At the rear of a drone's frame, a 3 mm plate lies on top of a box beam 25 mm wide and 60 mm high, and a light tie is wanted between the plate and the beam's outer side, as a second hold beside the bolts. Measured from the beam's outer face and the plate's top, two M6 bolts with 18 mm washers stand 12.5 mm in and 34 mm apart; midway between them, the outer wall has two M4 screw holes 18 and 48 mm down. The plate's edge stands 2 mm back from the beam's face. Fitted sleeves round the bolts carry the flight loads, so this part has no calculated share of them. It sits in the open, in spray, and 600 are needed a year.

With no load to size it, the strap can be one thin sheet that lies on both faces and shares the bolts already there. I use 2 mm 5052-H32, which bends at an inside radius of one thickness. That radius fits in the 2 mm by which the plate's edge stands back, so both legs lie flat.

The top leg is 22 mm deep and stays within the beam's width. The M6 holes are 10.5 mm from the start of the bend, so an 18 mm washer ends 1.5 mm short of the curve and sits flat. A width of 56 mm leaves 2 mm outside each washer.

The other leg is flat for 62 mm, so it covers the beam's whole side and ends 1 mm below it. It has clearance holes for the two M4 screws. The free corners of the top leg are rounded to 4 mm. It is laser-cut, bent once, tumbled and anodised, and the same piece fits both sides of the frame.

The part in CadQuery (millimetres):

```python
"""Beam strap. x = 0 is the start of the bend, 2 mm inside the beam's outer face, and x points outward; z = 0 is the plate's top.

BEAM_TOP, PLATE_TOP and STRAP_SCREW_H count from the middle of the beam's height.
"""

import cadquery as cq

CLEAR = {3: 3.4, 4: 4.5, 5: 5.5, 6: 6.6, 8: 9.0}
BEAM_W = 25
BEAM_H = 60
BEAM_TOP = BEAM_H / 2
PLATE_T = 3
PLATE_TOP = BEAM_TOP + PLATE_T
STRAP_T, STRAP_Y, STRAP_W, STRAP_SCREW_H = 2, 109, 56, (-15, 15)
BEAM_BOLTS = (92, 126)
STRAP_TOP = BEAM_W - STRAP_T - 1
FLANGE_LENGTH = 62
FLANGE_END = -STRAP_T - FLANGE_LENGTH

# the inside radius is one thickness
strap = (
    cq.Workplane("XZ")
    .moveTo(-STRAP_TOP, 0)
    .lineTo(0, 0)
    .tangentArcPoint((STRAP_T, -STRAP_T), relative=False)
    .lineTo(STRAP_T, FLANGE_END)
    .lineTo(2 * STRAP_T, FLANGE_END)
    .lineTo(2 * STRAP_T, -STRAP_T)
    .tangentArcPoint((0, STRAP_T), relative=False)
    .lineTo(-STRAP_TOP, STRAP_T)
    .close()
    .extrude(STRAP_W / 2, both=True)
    .faces("<X")
    .edges("|Z")
    .fillet(4)
)

beam_holes = (
    cq.Workplane("XY")
    .pushPoints([(STRAP_T - BEAM_W / 2, y - STRAP_Y) for y in BEAM_BOLTS])
    .circle(CLEAR[6] / 2)
    .extrude(STRAP_T)
)

screw_holes = (
    cq.Workplane("YZ")
    .pushPoints([(0, h - PLATE_TOP) for h in STRAP_SCREW_H])
    .circle(CLEAR[4] / 2)
    .extrude(2 * STRAP_T)
)

result = strap.cut(beam_holes).cut(screw_holes)
```
